- Outer frame of a wire shelf in a freezer. It carries 27 kg, spread out.
- Datum: the shelf's outer side line. Notched clips, made for 8 mm rod, carry the shelf: two on the rear line, 30 and 574 mm in; one on the front line, 574 mm in; one on the outer side line, 33 mm behind the front line. Front and rear lines are 605.4 mm apart.
- A second shelf starts beyond the cabinet's centreline, 600 mm in.
- Two 8 mm cross bars, at a third and two thirds of the depth, are welded between the sides. Nineteen 4 mm wires are welded on top, front to back.
- The shelf is tilted in through an opening 575 mm wide.
- -20 °C, food, wet pans.
- 18,000 a year.

The clips set the rod at 8 mm and the depth at 605.4 mm between centres. I make the width 590 mm, which leaves 6 mm to the cabinet's centreline.

It is one mild steel rod, bent at four corners and butt-welded into a closed loop. One loop has a single joint, where four straight rods would have four at the corners. The bends have a 12 mm centreline radius, gentle enough for 8 mm rod. A white coating goes on after the whole shelf is welded, so it covers the welds too.

The inner side has no clip along its length. Each cross bar brings it 44 N, so it bends to 44 x 202 / 50.3 = 177 MPa, under the steel's 235. The butt weld is at the middle of one side, which can be this one, so its strength and the rod's sag need a load test.

The model, in CadQuery:

```python
"""Shelf frame."""

import cadquery as cq

THIN = 0.6
WIDTH = 1372
DEPTH = 778
HALF = WIDTH / 2
WALL = 58
IN_Y = HALF - WALL
IN_X = WALL - DEPTH
PILASTER_H = 10
CLIP_REACH = 18
ROD_D = 8
SHELF_R = 12
SHELF_GAP = 20
SHELF_OUT = IN_Y - PILASTER_H - CLIP_REACH
SHELF_W, SHELF_D = SHELF_OUT - SHELF_GAP / 2, -IN_X - WALL - THIN - 2 * (PILASTER_H + CLIP_REACH)

x, y = SHELF_D / 2, SHELF_W / 2
radius = SHELF_R

path = (
    cq.Workplane("XY")
    .moveTo(0.1, -y)
    .lineTo(x - radius, -y)
    .tangentArcPoint((radius, radius))
    .lineTo(x, y - radius)
    .tangentArcPoint((-radius, radius))
    .lineTo(-x + radius, y)
    .tangentArcPoint((-radius, -radius))
    .lineTo(-x, -y + radius)
    .tangentArcPoint((radius, -radius))
    .lineTo(-0.1, -y)
    .wire()
)

# the rod starts at the origin
result = (
    cq.Workplane("YZ", origin=(0.1, -y, 0))
    .circle(ROD_D / 2)
    .sweep(path)
    .translate((-0.1, y, 0))
)
```
